In a plasma chamber with five working gaps, one above another at 88.9 mm pitch, the pump draws through a single 38 mm port in the rear wall, 55 mm below the middle gap's centre. A screen is wanted in front of the port that spreads this draught over all five gaps; it stands on four 20 mm spacers, held by M6 screws at ±90 mm across and ±170 mm in height from the middle gap's centre. It meets oxygen and fluorine plasma in vacuum and carries only its own weight. Coolant stems up to 20 mm thick pass at ±180 mm across, and the electrode plates begin 70 mm from the wall; one per chamber, 40 a year.

Left open, the port would draw mostly from the two gaps nearest to it. A plate in front makes the gas travel sideways first. At 260 x 400 mm it spans all five gap centres, and still leaves 40 mm to the stems on each side.

Most of the gas goes round the edge, where the 20 mm stand-off opens about 259 cm² (1294 mm of edge x 20 mm). That is over twenty times the port's 11 cm². The narrowest way is behind the plate, round the port's mouth: π x 38 mm x 20 mm is 24 cm², still twice the port, so the plate doesn't choke the pump. Five rows of five 8 mm holes, one row level with each gap, let some gas straight through. The port lies between two rows, so no hole faces it directly.

With no load but its weight, 2 mm sheet is enough. It is laser-cut from 5052-H32 aluminium, which stands both plasmas without a coating, and is cleaned for vacuum. The four screw holes are 6.6 mm, and the corners are rounded to 15 mm.

CAD program (FreeCAD, mm):

```python
"""Baffle. Spreads the pump's draught over all gaps.

Drawn lying flat: x runs across the chamber, y is the height from the middle gap's centre,
and the face toward the rear wall lies in z = 0.
"""

import FreeCAD as App
import Part
from FreeCAD import Vector

BOTH = (-1, 1)
CLEAR = {3: 3.4, 4: 4.5, 5: 5.5, 6: 6.6, 8: 9}
BAFFLE, BAFFLE_SCREW, BAFFLE_HOLE, BAFFLE_PITCH = (260, 400, 2), (90, 170), 8, 25
SHELF_T = 12.7
SHELF_GAP = 76.2
SHELVES = 6
SHELF_PITCH = SHELF_T + SHELF_GAP


def corners_of(u, v):
    return [(i * u, j * v) for i in BOTH for j in BOTH]


length, width, thickness = BAFFLE
baffle = Part.makeBox(length, width, thickness, Vector(-length / 2, -width / 2, 0))
upright = [e for e in baffle.Edges if abs(e.CenterOfMass.z - thickness / 2) < 1e-6]
baffle = baffle.makeFillet(15, upright)

holes = [
    Part.makeCylinder(CLEAR[6] / 2, thickness + 2, Vector(x, y, -1))
    for x, y in corners_of(*BAFFLE_SCREW)
]
for i in range(5):
    for j in range(SHELVES - 1):
        x = (i - 2) * BAFFLE_PITCH
        y = (j - (SHELVES - 2) / 2) * SHELF_PITCH
        holes.append(Part.makeCylinder(BAFFLE_HOLE / 2, thickness + 2, Vector(x, y, -1)))

result = baffle.cut(holes)
Part.show(result)
```
